This lid closes a greased gearbox and is also what the buyer bolts to a flat plate, so it passes on 1.8 N m at worst. Take the output axis at the joint face as datum, y toward the motor, z outward. The housing is 32 x 46 mm from y = -15, with 1.5 mm walls and an opening in its far end, 23.6 mm wide and 18 mm deep, that the lid must close. The plate's M3 screws are at x = ±9, y = -9 and 24. The motor beside the box rises to z = 3 and must not touch the plate. A flanged bush, 10 mm outside, sits at (0, 0) with its flange at z = -0.8. Pins end at z = 0.8: 3 mm at (5.95, 21.79) and (5.37, 13.36), with gears up to z = -1.3, and 3.5 mm at (-5.37, 13.36), with its gear up to -3.7. Countersunk M2 screws stand at (±13.8, -12.8), (-13.8, 20.5) and (13.8, 28.8). We need 50,000 a year.

Lid and end panel are one zinc die casting, so no separate plate has to be fixed over the opening. Bush seat, pin seats and M3 threads are machined from the inside in one set-up.

The plate is 2 mm thick. Four bosses raise the mounting plane to z = 4, 1 mm above the motor, and give the M3 screws 3.8 mm of thread below the countersink. Inside, pin bosses 1 and 3.4 mm high leave each gear 0.3 mm of end play; their seats have 0.05 mm of play, so the lid drops on. An oblong pad outside thickens the metal over two pin ends.

The boss at (5.95, 21.79) has only about 0.6 mm of wall, because an M3 thread is 3.77 mm away, centre to centre. The pin seats locate the lid, to 0.025 mm each way, but they all lie within 7.1 mm of their middle: 27 mm away, at the far end, they alone would let it swing by nearly 0.1 mm. Ribs 0.8 mm high, 0.05 mm inside the walls, stop it there sooner. The panel tapers with the opening and leaves a 0.1 mm gap.

The model, in CadQuery:

```python
"""Gear cover."""

from math import radians, sqrt, tan
import cadquery as cq

BOX_W, BOX_R = 32, 2
FAR_END, MOTOR_FACE = -15, 31
HOUSING_H, COVER_T = 19.5, 2
WALL, FLOOR = 1.5, 1.5
OUT_DRAFT, IN_DRAFT, BOSS_DRAFT = 0.7, 1.4, 4
EDGE_R, ROOT_R = 0.4, 0.4
LEAD_IN = 0.3
PANEL_W, PANEL_GAP = 23.6, 0.1
PANEL_T = 1.9
MOUNT_PITCH_X, MOUNT_PITCH_Y, MOUNT_FAR = 18, 33, -9
MOUNTS = [(x * MOUNT_PITCH_X / 2, MOUNT_FAR + y * MOUNT_PITCH_Y) for y in (0, 1) for x in (-1, 1)]
MOUNT_D, MOUNT_H, MOUNT_THREAD, M3_DRILL = 7.4, 2, 3, 2.5
HUB_D, HUB_H = 13, 1.2
INNER_HUB_D = 14.5
INNER_HUB_H = 0.8
PAD_L, PAD_W = 16.2, 5.6
SCREW_INSET, MOVED_SCREW_Y = 2.2, 20.5
SCREW_X = BOX_W / 2 - SCREW_INSET
COVER_SCREWS = [(-SCREW_X, FAR_END + SCREW_INSET), (SCREW_X, FAR_END + SCREW_INSET), (-SCREW_X, MOVED_SCREW_Y), (SCREW_X, MOTOR_FACE - SCREW_INSET)]
COVER_SCREW_HEAD = 3.5
COVER_SCREW_HOLE = 2.2
RIB_W, RIB_H, RIB_PLAY = 1, 0.8, 0.05
SHIFT = 0.4
WORM_MODULE, WORM_PITCH_D, WHEEL_TEETH = 0.4, 6.4, 26
FIRST_MODULE, WHEEL_PINION_TEETH, FIRST_TEETH = 0.5, 11, 22
SECOND_MODULE, FIRST_PINION_TEETH, SECOND_TEETH = 0.6, 10, 25
OUTPUT_MODULE, LAST_PINION_TEETH, OUTPUT_TEETH = 0.8, 10, 26
WORM_PLAY = 0.05
MOTOR_X = -2.5
WORM_CENTRES = (WORM_PITCH_D + WORM_MODULE * WHEEL_TEETH) / 2 + WORM_PLAY
FIRST_CENTRES = FIRST_MODULE * ((WHEEL_PINION_TEETH + FIRST_TEETH) / 2 + SHIFT)
SECOND_CENTRES = SECOND_MODULE * ((FIRST_PINION_TEETH + SECOND_TEETH) / 2 + SHIFT)
OUTPUT_CENTRES = OUTPUT_MODULE * (LAST_PINION_TEETH + OUTPUT_TEETH) / 2
PAD_Y = sqrt(OUTPUT_CENTRES**2 - (SECOND_CENTRES / 2) ** 2)
FIRST_AT, SECOND_AT = (SECOND_CENTRES / 2, PAD_Y), (-SECOND_CENTRES / 2, PAD_Y)
WHEEL_X = MOTOR_X + WORM_CENTRES
WHEEL_AT = (WHEEL_X, PAD_Y + sqrt(FIRST_CENTRES**2 - (FIRST_AT[0] - WHEEL_X) ** 2))
FIRST_W = 2
END_PLAY, GEAR_GAP, PIN_BOSS_H = 0.3, 0.4, 1
GEAR_TOP = HOUSING_H - PIN_BOSS_H - END_PLAY
SECOND_TOP = GEAR_TOP - FIRST_W - GEAR_GAP
SMALL_PIN_D = 3
LARGE_PIN_D = 3.5
PIN_L = 17.8
PIN_FOOT = 2.5
PIN_SEAT_PLAY = 0.05
PIN_TOP = PIN_FOOT + PIN_L
POST_WALL = 1.3
PIN_BOSS_WALL = 0.65
REAM_STOCK = 0.2
PINS = [(WHEEL_AT, SMALL_PIN_D, GEAR_TOP), (FIRST_AT, SMALL_PIN_D, GEAR_TOP), (SECOND_AT, LARGE_PIN_D, SECOND_TOP)]  # place, diameter, top of its gear
PIN_SEAT_DEPTH = PIN_TOP - HOUSING_H + 0.1  # above the cover's underside
BUSH_D = 10


def slope(angle):
    return tan(radians(angle))


def turned(*corners):
    """A solid revolved about Z, from (diameter, z) corners."""
    return cq.Workplane("XZ").polyline([(d / 2, z) for d, z in corners]).close().revolve(360, (0, 0, 0), (0, 1, 0))


def cover_casting():
    """The cover plate on z = 0, with the end panel hanging from it."""
    length, drop = MOTOR_FACE - FAR_END, HOUSING_H - FLOOR - PANEL_GAP
    plate = (
        cq.Workplane("XY")
        .placeSketch(cq.Sketch().rect(BOX_W, length).vertices().fillet(BOX_R))
        .extrude(COVER_T, taper=2)
        .translate((0, FAR_END + length / 2, 0))
        .faces(">Z").edges().fillet(0.2)
    )
    mounts = (
        cq.Workplane("XY", origin=(0, 0, COVER_T))
        .pushPoints(MOUNTS)
        .circle(MOUNT_D / 2 + MOUNT_H * slope(BOSS_DRAFT) / 2)
        .extrude(MOUNT_H, taper=BOSS_DRAFT)
        .faces(">Z").edges().fillet(EDGE_R)
    )
    hub_and_pad = (
        cq.Workplane("XY", origin=(0, 0, COVER_T))
        .circle(HUB_D / 2)
        .moveTo(0, PAD_Y).slot2D(PAD_L, PAD_W)
        .extrude(HUB_H, taper=BOSS_DRAFT)
        .faces(">Z").edges().fillet(EDGE_R)
    )
    # End panel: flush with the housing outside, tapered like the opening that it closes
    half = PANEL_W / 2 - PANEL_GAP
    foot = half - drop * slope(IN_DRAFT)
    opening = (
        cq.Workplane("XZ")
        .polyline([(-half, 0), (-foot, -drop), (foot, -drop), (half, 0)]).close()
        .extrude(2 * length, both=True)
    )
    panel = (
        cq.Workplane("YZ")
        .polyline([(FAR_END, 0), (FAR_END + drop * slope(OUT_DRAFT), -drop), (FAR_END + PANEL_T - drop * slope(IN_DRAFT), -drop), (FAR_END + PANEL_T, 0)]).close()
        .extrude(half, both=True)
        .intersect(opening)
        .faces("<Z").edges("|Y").fillet(ROOT_R)
    )
    casting = (
        plate.union(mounts).union(hub_and_pad).union(panel)
        .edges(cq.selectors.NearestToPointSelector((0, FAR_END + PANEL_T, 0))).fillet(ROOT_R)
    )
    # Inside: bush boss, pin bosses and locating ribs
    casting = casting.union(turned((0, -INNER_HUB_H), (INNER_HUB_D, -INNER_HUB_H), (INNER_HUB_D + 2 * INNER_HUB_H, 0), (0, 0)))
    for at, d, gear_top in PINS:
        high = HOUSING_H - gear_top - END_PLAY
        r = d / 2 + (PIN_BOSS_WALL if at == WHEEL_AT else POST_WALL)  # the wheel's boss keeps clear of the mounting hole beside it
        boss = turned((0, -high), (2 * r, -high), (2 * (r + high * slope(BOSS_DRAFT)), 0), (0, 0))
        casting = casting.union(boss.translate((*at, 0)))
        if at != WHEEL_AT:
            casting = casting.edges(cq.selectors.NearestToPointSelector((*at, 0))).fillet(ROOT_R)
    inset = WALL + RIB_PLAY + RIB_W / 2
    ribs = (
        cq.Workplane("XY")
        .pushPoints([(inset - BOX_W / 2, 3.5), (BOX_W / 2 - inset, 3.5)]).slot2D(26, RIB_W, 90)
        .moveTo(-1.5, MOTOR_FACE - inset).slot2D(22, RIB_W)
        .extrude(-RIB_H, taper=6)
    )
    casting = casting.union(ribs)
    # Cored holes
    sink = (COVER_SCREW_HEAD - COVER_SCREW_HOLE - 0.2) / 2
    screw_hole = turned((0, 0), (COVER_SCREW_HOLE, 0), (COVER_SCREW_HOLE + 0.2, COVER_T - sink), (COVER_SCREW_HEAD, COVER_T), (0, COVER_T))
    for x, y in COVER_SCREWS:
        casting = casting.cut(screw_hole.translate((x, y, 0)))
    return casting


top = COVER_T + HUB_H
cover = cover_casting().cut(
    turned((0, -INNER_HUB_H), (BUSH_D + 2 * LEAD_IN, -INNER_HUB_H), (BUSH_D, LEAD_IN - INNER_HUB_H), (BUSH_D, top), (0, top))
)

top = COVER_T + MOUNT_H
mouth_d = M3_DRILL + 0.9
mount_hole = turned((0, 0), (MOUNT_THREAD, 0), (MOUNT_THREAD, top - (mouth_d - MOUNT_THREAD) / 2), (mouth_d, top), (0, top))
for x, y in MOUNTS:
    cover = cover.cut(mount_hole.translate((x, y, 0)))

for at, d, gear_top in PINS:
    mouth, seat = gear_top + END_PLAY - HOUSING_H, d + PIN_SEAT_PLAY
    pin_hole = turned((0, mouth), (seat + 2 * LEAD_IN, mouth), (seat, mouth + LEAD_IN), (seat, PIN_SEAT_DEPTH), (d - REAM_STOCK, PIN_SEAT_DEPTH),
                      (d - REAM_STOCK, PIN_SEAT_DEPTH + 0.5), (0, PIN_SEAT_DEPTH + 0.5))
    cover = cover.cut(pin_hole.translate((*at, 0)))

result = cover
```
